Please design the driving gear for the axis that opens one arm of a beam-hanging robot. It must turn a toothed sector at 4:1. The sector has the pitch of a 76-tooth gear, module 1, 20° pressure angle, shifted by −0.5 module; it is 14 mm wide, and its axis lies 47.5 mm from yours.

Your gear sits on a servo shaft of 10 mm with a round-ended key 3 mm wide and 18 mm long overall that stands 1.2 mm proud. Taking the sector's mid-plane as zero, a 13 mm shaft collar ends at −10 mm and the inner ring of a 10 × 26 × 8 bearing begins at +10 mm. That ring is about 15 mm across, and only it may be touched.

Torque is 7 N m rated and 11 N m at peak, at up to 30 rpm, back and forth, in a greased case. We need 16 a year.

A ratio of 4:1 at 47.5 mm and module 1 gives 19 teeth. I shift them by +0.5 module to match the sector, which also thickens their roots. The tip circle is 22 mm and the root circle 17.5 mm, with 0.25 mm of clearance to the sector's teeth at both.

The teeth are 15 mm wide, so they cover the 14 mm sector even when it sits half a millimetre off. Hubs of 15 mm diameter fill the rest of the 20 mm between collar and bearing, and touch only the inner ring.

The keyway is 1.4 mm deep and lies under a tooth, where the wall is thickest. At 11 N m the key's flank carries 2.2 kN on 18 mm², about 122 MPa. That and the tooth load call for steel: C45, turned, broached and hobbed, with induction-hardened teeth. The bore is ground last, to remove the distortion from hardening.

CAD program (CadQuery, mm):

```python
"""Swing pinion. Keyed on the servo's shaft, between its collar and a bearing."""

import math
import cadquery as cq

SWING_SERVO = dict(d=45, length=60, boss=38, pilot=26, circle=35, bolts=4, clock=0, thread=3, out=10)
MODULE = 1
PINION_TEETH = 19
SHIFT = 0.5
BACKLASH = 0.05
PINION_W = 15
PINION_HUB = 15
PINION_KEY = (3, 18, 1.2, 1.4)
CASE_GAP = 20


def sin(degrees):
    return math.sin(math.radians(degrees))


def cos(degrees):
    return math.cos(math.radians(degrees))


def gear_outline(workplane, teeth, shift):
    """Involute teeth of 20 degrees, the first one on +X."""
    pitch_r = MODULE * teeth / 2
    base, tip, root = pitch_r * cos(20), pitch_r + (1 + shift) * MODULE, pitch_r - (1.25 - shift) * MODULE
    thickness = (math.pi / 2 + 2 * shift * sin(20) / cos(20)) * MODULE - BACKLASH

    def half(r):
        involute = lambda a: math.tan(a) - a
        return math.degrees(thickness / 2 / pitch_r + involute(math.radians(20)) - involute(math.acos(min(base / r, 1))))

    spot = lambda r, a: (r * cos(a), r * sin(a))
    radii = (root, (root + tip) / 2, tip) if root > base else (root, base, base + 0.4 * (tip - base), tip)
    step = 360 / teeth
    outline = workplane.moveTo(*spot(root, -half(root)))
    for a in (k * step for k in range(teeth)):
        rise, fall = ([spot(r, a + side * half(r)) for r in radii] for side in (-1, 1))
        if len(radii) > 3:
            outline = outline.lineTo(*rise[1])
        outline = (
            outline.threePointArc(rise[-2], rise[-1])
            .threePointArc(spot(tip, a), fall[-1])
            .threePointArc(fall[-2], fall[-3])
        )
        if len(radii) > 3:
            outline = outline.lineTo(*fall[0])
        outline = outline.threePointArc(spot(root, a + step / 2), spot(root, a + step - half(root)))
    return outline.close()


bore = SWING_SERVO["out"]
hub = cq.Workplane("XY", origin=(0, 0, -CASE_GAP / 2)).circle(PINION_HUB / 2).extrude(CASE_GAP)
keyway = cq.Workplane("XY").box(bore / 2 + PINION_KEY[3], PINION_KEY[0], CASE_GAP, centered=(False, True, True))

result = (
    gear_outline(cq.Workplane("XY", origin=(0, 0, -PINION_W / 2)), PINION_TEETH, SHIFT)
    .extrude(PINION_W)
    .union(hub)
    .faces(">Z")
    .workplane(origin=(0, 0, 0))
    .hole(bore)
    .faces("<Z or >Z")
    .edges(cq.selectors.RadiusNthSelector(0))
    .chamfer(0.3)
    .cut(keyway)
)
```
